Between the drive carriers of a rack server stand six uprights, 80 mm apart; design one to serve in all six places. That makes 1.2 million a year.

Datum: front edge of the cage, underside of the floor.

- Carriers are 78.6 mm wide, in two rows, and slide along it.
- Each carrier's lever has a toe 7 mm high, centred 10.6 or 31.2 mm up. It reaches through the upright, pulls forward 2.8 mm behind the front edge with up to 30 N, and swings back to 6.8 mm.
- Floor: 1.0 mm sheet, may be pierced. Roof underside: 42.1 mm.
- A 0.8 mm shelf, top at 21.6 mm, runs 113 mm deep and may be slotted.
- The backplane, 2 mm thick, stands with its front face 113 mm back and its lower edge 3 mm up. It has slots from 22.2 to 28.4 mm up for three uprights; at the other three its top edge is only 20.6 mm up. It must lift off by 3 mm, and takes 30 N rearwards when a drive mates.

Only 1.4 mm is free between carriers, so the divider is 0.8 mm galvanised steel, stamped with a single bend: a 10 mm top flange for spot welds to the roof. Two 12 mm tabs go into floor slots and are welded from outside.

A 0.9 mm slot from the rear, 84 mm long, half-laps with the shelf.

Each row has a window 9 mm high for the 7 mm toe, from 2.5 to 8.5 mm back. The 2.5 mm bar left in front takes the pull: 30 x 9 / 4 / 0.83 = 81 MPa.

Two hooks at the rear hold the backplane, with 0.35 mm of play. Their fingers rise 2.7 mm, so a 3 mm lift frees it. If one hook takes all 30 N of a mating drive, its 2 mm high arm sees 30 x 2.2 / 0.53 + 30 / 1.6 = about 140 MPa, roughly half the steel's tensile strength. The upper hooks are idle where the backplane is low, which is cheaper than a second die.

CAD program (OpenSCAD, mm):

```openscad
// Drive divider. The cage's front edge is at y = 685, its rear at y = 572; z = 0 is the underside of the floor.

$fn = 96;

HEIGHT = 42.9;
LENGTH = 685;
T = 1.0;  // heavy sheet
S = 0.8;  // light sheet
DECK = HEIGHT - S;  // underside of the roof
ROW_PITCH = 20.6;
CAGE_REAR = 572;
CAGE_LAP = 656;
DIVIDER_TABS = [595, 660];
TAB_L = 12;
SHELF_TOP = T + ROW_PITCH;
CARRIER_H = 19.2;
CATCH_Y = -2.5;
BACKPLANE_T = 2;
BACKPLANE_Z = 3;
HOOK_Z = 28;

hook = CAGE_REAR - BACKPLANE_T - 0.35;
eps = 0.01;

function arc(c, r, a0, a1, n = $fn / 4) =
    [for (i = [0:n]) let (a = a0 + (a1 - a0) * i / n) c + r * [cos(a), sin(a)]];

// upright sheet with its tabs and hooks, drawn in y and z
module sheet() {
    translate([CAGE_REAR, T])
        square([LENGTH - CAGE_REAR, 39 - T]);
    for (y = DIVIDER_TABS)
        translate([y - TAB_L / 2, 0.1])
            square([TAB_L, T - 0.1 + eps]);
    for (z = [BACKPLANE_Z, HOOK_Z])
        polygon([
            [CAGE_REAR + eps, z - 2],
            [CAGE_REAR + eps, z],
            [hook, z],
            [hook, z + 2],
            [hook - 0.7, z + 2.7],
            [hook - 2.5, z + 2.7],
            [hook - 2.5, z - 2]
        ]);
}

// slot for the shelf
module slot() {
    translate([CAGE_REAR - eps, SHELF_TOP - S - 0.1])
        square([CAGE_LAP - CAGE_REAR + eps, S + 0.1]);
}

// one catch window per row
module windows() {
    for (row = [0, 1])
        translate([LENGTH + (CATCH_Y - 8.5) / 2, T + ROW_PITCH * row + CARRIER_H / 2])
            square([CATCH_Y + 8.5, 9], center = true);
}

module divider() {
    rotate([90, 0, 90])
        linear_extrude(S, center = true)
            difference() {
                sheet();
                slot();
                windows();
            }
}

// top flange, bent to an inside radius of one thickness
module flange() {
    bend = [-1.5 * S, DECK - 2 * S];
    translate([0, LENGTH - 10, 0])
        rotate([90, 0, 0])
            linear_extrude(LENGTH - 10 - 592)
                polygon(concat(
                    [[S / 2, 38]],
                    arc(bend, 2 * S, 0, 90),
                    [[-10, DECK], [-10, DECK - S]],
                    arc(bend, S, 90, 0),
                    [[-S / 2, 38]]
                ));
}

union() {
    divider();
    flange();
}
```
